When an air shower is put together, each side box is hoisted onto its base by two M8 eye bolts that stand in its thin stainless top, and something beneath each eye must lead the pull into the box's walls. The worst case is the whole box on one eye, 850 N straight up. From the eye's axis on the underside of the top, the flange at the box's end is 14 mm away and the flanges along its two long sides are 106 and 107 mm away; all three hang 35 mm down and have inner bends of 1.2 mm radius, and 1600 eyes a year need such a part.

Pulled directly, the thin top would bulge round the eye. I put a small beam under it that reaches from one long side to the other, so the load arrives next to the walls.

The beam is a channel, laser-cut and folded from 1.9 mm stainless steel, which can be spot-welded to the stainless top. It is 28 mm wide, so with the eye in its middle one leg lies flat against the end flange. At 209 mm long it stops 1.5 and 2.4 mm short of the side flanges, clear of their bends.

The legs are 24 mm deep. As a beam on its two ends it sees 850 x 209 / 4 = 44,400 N mm. At the hole in its middle the section modulus is about 460 mm³, which makes 97 MPa, under half the proof stress of about 205.

The sheet itself would hold only 1.9 / 1.25 = 1.5 turns of M8, so a weld nut carries the thread; its pilot sits in a 10.6 mm hole.

The part in OpenSCAD (millimetres):

```openscad
// Lifting bracket. A channel across the box's top, which leads an eye bolt's pull into three walls; a set screw closes the thread once the box stands.
// Drawn upside down: z is the eye's axis, z = 0 lies against the underside of the top, and +z points down into the box.

$fn = 96;

STRAP = 1.9;
LIFT_L = 209;
LIFT_W = 28;
LIFT_LEG = 24;
WELD_NUT = [10.5, 14, 6.5];
eps = 0.01;

// A rectangle that stands on y = 0, with its two lower corners rounded.
module trough(width, height, r) {
    hull() {
        for (side = [-1, 1])
            translate([side * (width / 2 - r), r])
                circle(r);
        translate([-width / 2, r])
            square([width, height - r]);
    }
}

// The section of a channel in sheet t; radius is the inner radius of its bends.
module channel(t, width, height, radius) {
    difference() {
        trough(width, height, radius + t);
        translate([0, t])
            trough(width - 2 * t, height - t + eps, radius);
    }
}

module pierce(d, reach = 8) {
    cylinder(d = d, h = 2 * reach, center = true);
}

module bracket() {
    difference() {
        rotate([90, 0, 0])
            linear_extrude(height = LIFT_L, center = true)
                channel(STRAP, LIFT_W, LIFT_LEG, STRAP);
        pierce(WELD_NUT[0] + 0.1);
    }
}

bracket();
```
